- Grip cover for a steel micrometer frame. It slows the flow of heat from the hand, which would make the frame grow and spoil the reading.
- One on each side of the frame: 10,000 a year.
- Datum: measuring axis and the frame's centre line; z = 0 on the frame's flat side.
- Frame: 7 thick. Its throat floor is 32.5 below the axis, its lower edge 62 below, with 24 mm corner radii. Fingers also touch that lower edge.
- Screws: M2.5 × 5 countersunk, head Ø4.7 × 1.5, at 22.75 each side of the centre line and 50.8 below the axis. An opposite screw enters the same hole from the far side.
- Room: no lower than 70 below the axis, no thicker than 4 on the side.
- Sweat, oil, coolant mist and drops onto a bench.

Heat enters where the hand rests, so the cover must insulate the side and the lower edge. Black ABS does this, stands up to handling, and moulds cheaply at 10,000 a year. The outline is symmetric about the centre line, so one tool makes both sides.

The plate is 2.5 mm thick, 70.8 mm wide and 27.3 mm high, ending 5.2 mm below the throat so it stays clear of the work. A lip reaches 3.1 mm under the frame. The two lips leave 0.8 mm between them, and each stands 0.8 mm off the frame's edge, so neither forging tolerance nor paint lifts the plate.

Sides have 3° of draft and the outer edge a 1 mm radius for comfort. The screw heads sit 0.3 mm below the surface. Each screw enters the frame by 2.8 mm, so opposite screws do not meet in the 7 mm thickness.

CAD program (FreeCAD, mm):

```python
"""Shield. z = 0 lies on the frame; the lip reaches under the frame's edge, clear of it and of the other shield's lip."""

from math import atan2, cos, degrees, radians, sin, sqrt, tan
import FreeCAD as App
import Part
from FreeCAD import Vector

AXIS_HEIGHT = 65
FRAME_T = 7
FRAME_DEPTH, HEEL_R, FLANK_ANGLE = 62, 24, 10
WAIST_X, WAIST_DEPTH = 44.5, 12.5
SHIELD_TOP, SHIELD_TOP_X, SHIELD_X, SHIELD_KNEE, SHIELD_TOE, SHIELD_FOOT_X = 37.7, 26.7, 35.4, 58, 60, 26.5
SHIELD_T, SHIELD_EDGE_R, LIP_X, LIP_PLAY = 2.5, 1, 33, 0.8
SHIELD_HOLES = [(-22.75, -50.8), (22.75, -50.8)]
SINK_D, HEAD_SUNK = 5.4, 0.3
SHIELD_SCREW = (2.5, 0.45, 5, 4.7, 1.5)  # ISO 7046


def rim_point(x, y, r, angle, z):
    """The point at an angle in degrees on a circle at height z."""
    return Vector(x + r * cos(radians(angle)), y + r * sin(radians(angle)), z)


def tapered(arcs, height, taper):
    """A solid from z = 0 to height that narrows by taper. Its outline runs smoothly
    through the arcs (x, y, r, start, end), counterclockwise, with lines between them."""
    inset = abs(height) * tan(radians(taper))
    up = Vector(0, 0, 1)
    faces, base, end_rim = [], [], []
    for arc, following in zip(arcs, arcs[1:] + arcs[:1]):
        x, y, r, start, end = arc
        next_x, next_y, next_r, next_start, _ = following

        side = Part.makeLine(rim_point(x, y, r, start, 0), rim_point(x, y, r - inset, start, height))
        faces.append(side.revolve(Vector(x, y, 0), up, end - start))
        base.append(Part.makeCircle(r, Vector(x, y, 0), up, start, end))
        end_rim.append(Part.makeCircle(r - inset, Vector(x, y, height), up, start, end))

        a = rim_point(x, y, r, end, 0)
        b = rim_point(next_x, next_y, next_r, next_start, 0)
        if a.distanceToPoint(b) > 1e-6:
            c = rim_point(next_x, next_y, next_r - inset, next_start, height)
            e = rim_point(x, y, r - inset, end, height)
            faces.append(Part.Face(Part.makePolygon([a, b, c, e, a])))
            base.append(Part.makeLine(a, b))
            end_rim.append(Part.makeLine(e, c))

    faces += [Part.Face(Part.Wire(base)), Part.Face(Part.Wire(end_rim))]
    skin = Part.makeCompound(faces)
    skin.sewShape()
    return Part.Solid(skin.Shells[0])


d = SHIELD_SCREW[0] + 0.4

# The toe's arc runs on from the foot
toe_rise = AXIS_HEIGHT - SHIELD_TOE
toe_r = ((SHIELD_X - SHIELD_FOOT_X) ** 2 + toe_rise**2) / (2 * toe_rise)
toe_y = toe_r - AXIS_HEIGHT

# The other corners are rounded
corner_r = 1.5 * SHIELD_EDGE_R
corner_x = SHIELD_X - corner_r
corner_drop = sqrt((toe_r - corner_r) ** 2 - (corner_x - SHIELD_FOOT_X) ** 2)
toe_end = degrees(atan2(-corner_drop, corner_x - SHIELD_FOOT_X))
lean = degrees(atan2(SHIELD_X - SHIELD_TOP_X, SHIELD_KNEE - SHIELD_TOP))
knee_y = -SHIELD_KNEE - corner_r * tan(radians(lean / 2))
top_x = SHIELD_TOP_X - corner_r * tan(radians((90 - lean) / 2))

right = [
    (SHIELD_FOOT_X, toe_y, toe_r, -90, toe_end),
    (corner_x, toe_y - corner_drop, corner_r, toe_end, 0),
    (corner_x, knee_y, corner_r, 0, lean),
    (top_x, -SHIELD_TOP - corner_r, corner_r, lean, 90),
]
left = [(-x, y, r, 180 - end, 180 - start) for x, y, r, start, end in reversed(right)]
outline = right + left

# The lip's inner side follows the frame's heel at a distance of LIP_PLAY
heel = WAIST_X + (FRAME_DEPTH - WAIST_DEPTH) * tan(radians(FLANK_ANGLE))
heel_x = heel - HEEL_R / tan(radians(90 - FLANK_ANGLE) / 2)
lip_top = -FRAME_DEPTH - LIP_PLAY
inner_r = HEEL_R + LIP_PLAY
inner = [
    (heel_x, lip_top + inner_r, inner_r, -90, 90),
    (-heel_x, lip_top + inner_r, inner_r, 90, 270),
]

lip_z = (LIP_PLAY - FRAME_T) / 2
lip_taper = 1.5
lip_end_x = LIP_X + lip_z * tan(radians(lip_taper))
lip_width = Part.Face(Part.makePolygon([
    Vector(-LIP_X, -AXIS_HEIGHT - 1, 0),
    Vector(LIP_X, -AXIS_HEIGHT - 1, 0),
    Vector(lip_end_x, -AXIS_HEIGHT - 1, lip_z),
    Vector(-lip_end_x, -AXIS_HEIGHT - 1, lip_z),
    Vector(-LIP_X, -AXIS_HEIGHT - 1, 0),
])).extrude(Vector(0, AXIS_HEIGHT - SHIELD_TOP + 2, 0))
lip = tapered(outline, lip_z, lip_taper).common(lip_width).cut(tapered(inner, lip_z, -lip_taper))

plate = tapered(outline, SHIELD_T, 3)
top_edges = [edge for edge in plate.Edges if edge.BoundBox.ZMin > SHIELD_T - 0.1]
shield = plate.makeFillet(SHIELD_EDGE_R, top_edges).fuse(lip).removeSplitter()

seat = SHIELD_T - HEAD_SUNK - 0.05
sink = Part.Face(Part.makePolygon([
    Vector(0, 0, 0),
    Vector(d / 2, 0, 0),
    Vector(d / 2, 0, seat - (SINK_D - d) / 2),
    Vector(SINK_D / 2, 0, seat),
    Vector(SINK_D / 2, 0, SHIELD_T),
    Vector(0, 0, SHIELD_T),
    Vector(0, 0, 0),
])).revolve(Vector(0, 0, 0), Vector(0, 0, 1), 360)
for x, y in SHIELD_HOLES:
    shield = shield.cut(sink.translated(Vector(x, y, 0)))

result = shield
Part.show(result)
```
